A constant-force spring keeps a cable chain taut by pulling on its slider. The spring's coil needs something to turn on.

- Spring: stainless strip, 15.9 × 0.25 mm, 700 mm long, 20 N, for an inner coil diameter of 20 mm. Fully wound it is about 25.5 mm across.
- Between 28 and 536 mm of strip is drawn off, at up to 1.3 m/s.
- It turns on a fixed aluminium rod, 7.94 mm across, between two rails whose inner faces are 55.8 mm apart.
- The strip must stay midway between the rails and must not creep sideways.
- The underside of a tube is 34.9 mm from the rod's axis.
- Dusty indoor use, no oil.
- Two a year.

The spring sets the drum: 20 mm across, in a groove 16.9 mm wide that leaves the strip 0.5 mm a side. The flanks rise to 28 mm, just above the full coil, so the turns can't slip over.

Keeping the strip central could take two loose spacers. I make the spool itself 55.2 mm long instead. It then centres itself between the rails with 0.3 mm at each end, and is one piece to make.

No fastening is needed for the spring. At full draw 164 mm of strip remains, about 2.5 turns, and it grips the drum by itself.

Acetal runs dry on the aluminium rod. The bore is 8.03 mm, and 20 N spread over its length is a negligible pressure, so no bearings are called for. Bore and groove are turned in one chucking; then the spool is parted off and faced.

The model, in build123d:

```python
"""Spring spool."""

from build123d import *

LEAD_IN = 0.5
ROD_BORE = 8.03
RAIL_Y = 27.9
SPOOL_D, SPOOL_FLANGE_D, SPOOL_PLAY = 20, 28, 0.3
SPRING_W = 15.9


def lathe_profile(*points):
    """Half a section, as (radius, z), to be revolved about Z."""
    with BuildSketch(Plane.XZ) as section:
        Polygon(*points, align=None)
    return section.sketch


r, rim, bore, half, room = SPOOL_D / 2, SPOOL_FLANGE_D / 2, ROD_BORE / 2, RAIL_Y - SPOOL_PLAY, SPRING_W / 2 + 0.5
side = [(bore, half - 0.3), (bore + 0.3, half), (rim - LEAD_IN, half), (rim, half - LEAD_IN), (rim, room), (r, room)]
with BuildPart() as spool:
    revolve(lathe_profile(*side, *[(x, -z) for x, z in side[::-1]]), Axis.Z)

result = spool.part
```
